A robot carriage's travel gearbox stands in a 134 mm square window of the deck and has to be held from below by this part, which must let the gear mesh be set by sliding it before the screws are tightened; 60 are needed a year. From the output axis, the gearbox has a 90 mm pilot 12 mm long and four M8 threads on a 108 mm circle at 45°, and the deck has 12.5 mm holes for M10 screws, put in from above, at 84 mm along the track and 40 mm across. The pinion's middle is 51 mm below the deck and takes up to 5.5 kN along the track, and a sheet guard is screwed on at the side away from the rack.

The part bridges the window and clamps against the deck's underside on both sides of it. I cut it from 15 mm S235, 200 x 120 mm, which gives a 33 mm land at each end. The centre is bored to 90.06 mm after laser cutting, because the pilot must locate the gearbox.

Four M10 threads go through the plate, so the screws can be tightened from above. In the deck's 12.5 mm holes they let the unit slide 1.25 mm each way to set the mesh. With the radial part the tooth force is 5.5/cos 20° = 5.9 kN. Four M10 screws at about 25 kN each hold 4 x 25 x 0.12 = 12 kN by friction. Four 9 mm holes take the gearbox screws from below, and two M5 threads in the edge away from the rack hold the guard.

The model, in CadQuery:

```python
"""Drive plate."""

import math
import cadquery as cq

DRILL_POINT = 140
PLAY = 0.06  # of a pilot in its bore

GEARBOX_PILOT = 90
DRIVE_PLATE_T = 15

# M5 tapped hole, 10 deep, with its core drilled 2.5 pitches deeper
size, pitch, drill, depth = 5, 0.8, 4.2, 10
drilled = depth + 2.5 * pitch
tip = drilled + drill / 2 / math.tan(math.radians(DRILL_POINT / 2))

shroud_taps = (
    cq.Workplane("XY")
    .polyline([(0, 0), (size / 2, 0), (size / 2, -depth), (drill / 2, -depth), (drill / 2, -drilled), (0, -tip)])
    .close()
    .revolve(360, (0, 0), (0, 1))
    .translate((60, 60, -DRIVE_PLATE_T / 2))
    .mirror("YZ", union=True)
)

plate = (
    cq.Workplane("XY")
    .rect(200, 120)
    .extrude(-DRIVE_PLATE_T)
    # gearbox pilot, with a lead at its mouth
    .faces(">Z").workplane(origin=(0, 0, 0))
    .hole(GEARBOX_PILOT + PLAY)
    .faces(">Z").edges("%CIRCLE").chamfer(0.5)
    # M10 tapped through
    .faces(">Z").workplane(origin=(0, 0, 0))
    .rarray(2 * 84, 2 * 40, 2, 2)
    .hole(10)
    # clearance for the M8 gearbox screws
    .faces(">Z").workplane(origin=(0, 0, 0))
    .polarArray(108 / 2, 45, 360, 4)
    .hole(9)
    .cut(shroud_taps)
)

result = plate
```
